- Carries a glass code disc and a ring magnet on the rear end of a motor shaft, up to 6000 rpm and 100 °C.
- Datum: shaft axis and the shaft's end shoulder, z = 0, 14 mm in diameter.
- Shaft stub: 7.99 mm, 7 mm long, with an M3 thread in its end.
- Code disc: 40 mm outside, 12 mm bore, 1 mm thick, front face at z = 8 mm. It is centred within 0.005 mm under a camera on the turning shaft, then glued.
- Magnet: 18 × 12 × 1 mm, glued on the disc.
- Fixed parts: a floor with a 17 mm hole up to z = 2 mm, a lamp post from 12.7 mm radius outward, a circuit board from z = 10.6 mm with an 8 mm hole.
- The angular zero is measured after assembly.
- 12,000 a year.

Since the zero is measured later, the hub needs no key. One M3 screw through its end clamps it on the shaft's shoulder, and its head stands in the board's hole. The 8 mm socket is 7.4 mm deep, 0.4 mm more than the stub, so the hub always seats on the shoulder.

The disc rests on a flange 21.5 mm across and 1.2 mm thick, which stays about 2 mm clear of the lamp post. Its pilot is 11.9 mm, deliberately 0.1 mm smaller than the glass bore, so the camera can centre the tracks. At 100 °C aluminium outgrows glass there by only about 0.014 mm, so the pilot can't burst the disc. The pilot ends at z = 10 mm, level with the magnet.

Aluminium 6061 keeps the turning mass low and cuts quickly from bar. The disc's seat is turned in a second chucking, with the hub in a collet.

The model, in CadQuery:

```python
"""Encoder hub."""

import cadquery as cq

SHAFT_END_AT = 153
BASE_AT = 146
STUB_D = 8
STUB_COLLAR = 14
CODE_BORE = 12
CODE_AT = 154
ENCODER_HUB_L = 10

CODE_Z = CODE_AT - BASE_AT

hub = (
    cq.Workplane("XY")
    .circle(STUB_COLLAR / 2)
    .extrude(CODE_Z - 1.2)
    .faces(">Z")
    .workplane()
    .circle(21.5 / 2)
    .extrude(1.2)
    .faces(">Z")
    .workplane()
    .circle((CODE_BORE - 0.1) / 2)
    .extrude(ENCODER_HUB_L - CODE_Z)
    .faces(">Z")
    .edges()
    .chamfer(0.3)
    .faces("<Z")
    .workplane()
    .hole(STUB_D, SHAFT_END_AT - BASE_AT + 0.4)
    .faces("<Z")
    .edges()
    .chamfer(0.3)
    .faces(">Z")
    .workplane()
    .hole(3.4)
)

result = hub
```
